Five keys and a display on a balance's sloping panel need one cover that keeps spills out and passes a finger's push to the switches behind it. Positions are from the middle of its recess.
- Recess: 166.4 x 79.4 mm, 0.25 mm deep; the cover should end flush.
- Display: a clear film, 106 x 31 mm, lies level with the recess floor, centred 2.5 mm up. Leave 100 x 25 mm of it free.
- Switches: 24.5 mm down, at 0, ±24.5 and ±49 mm sideways. Their buttons are 6.8 mm across and stand 0.25 mm above the recess floor, in round panel openings of 21 mm.
- Each switch takes 1.3 N and has 0.3 mm of travel.
- A gloved finger must work a key with 5 N at most, and feel where it is.
- Wiped with a damp cloth, at 15 to 25 °C.
- Quantity: 3,000 a year.

A single film without gaps between the keys is the simplest thing to wipe. I use 0.254 mm polycarbonate, which fills the recess and bends under a finger. At 166 x 79 mm it has 0.2 mm of air all round, and it is bonded down.

A flat film would lie 0.25 mm below the button tops and could hold the switches nearly pressed, as they travel only 0.3 mm. So the film is formed hot into five pillows, 0.5 mm high, 13 mm square at the foot and 12 mm on top. They leave 0.25 mm of air over each button, and a gloved finger can feel them.

The film should take about 2.4 N and the switch 1.3 N, so the key clicks at 3.7 N and ends its travel at about 4 N; these are estimates, to be tested. Film twice as thick would need at least 4.8 N by itself, and with the switch's 1.3 N it would break the 5 N limit.

The window is cut out after forming. Its 100 x 25 mm opening laps the clear film by 3 mm on every side.

The part in build123d (millimetres):

```python
"""Overlay. The middle of the recess is at x = 0, y = -51.5; y runs up the slope, and z outward from the film's flat outer face."""

from build123d import *

DRAFT = 1
CUT = Mode.SUBTRACT
OVERLAY, OVERLAY_Y, OVERLAY_T = (166, 79), -51.5, 0.254
WINDOW = (100, 25)
WINDOW_Y = -49
KEYS, KEY, KEY_RISE = [(24.5 * i, -76) for i in range(-2, 3)], 12, 0.5


def drafted(x0, x1, y0, y1, z0, z1, r=0, draft=DRAFT):
    """A block that narrows from z0 toward z1."""
    with BuildPart(mode=Mode.PRIVATE) as block:
        with BuildSketch(Plane(((x0 + x1) / 2, (y0 + y1) / 2, z0), (1, 0, 0), (0, 0, 1 if z1 > z0 else -1))):
            RectangleRounded(abs(x1 - x0), abs(y1 - y0), r) if r else Rectangle(abs(x1 - x0), abs(y1 - y0))
        extrude(amount=abs(z1 - z0), taper=draft)
    return block.part


def key_pillows(z):
    k = KEY / 2 + KEY_RISE
    return [drafted(x - k, x + k, y - k, y + k, z, z + KEY_RISE, 1.2, 45) for x, y in KEYS]


t = OVERLAY_T
with BuildPart() as overlay:
    with BuildSketch(Plane.XY.offset(-t)):
        with Locations((0, OVERLAY_Y)):
            RectangleRounded(*OVERLAY, 0.6)
        with Locations((0, WINDOW_Y)):
            RectangleRounded(*WINDOW, 1.5, mode=CUT)
    extrude(amount=t)
    add(key_pillows(0))
    add(key_pillows(-t), mode=CUT)

result = overlay.part
```
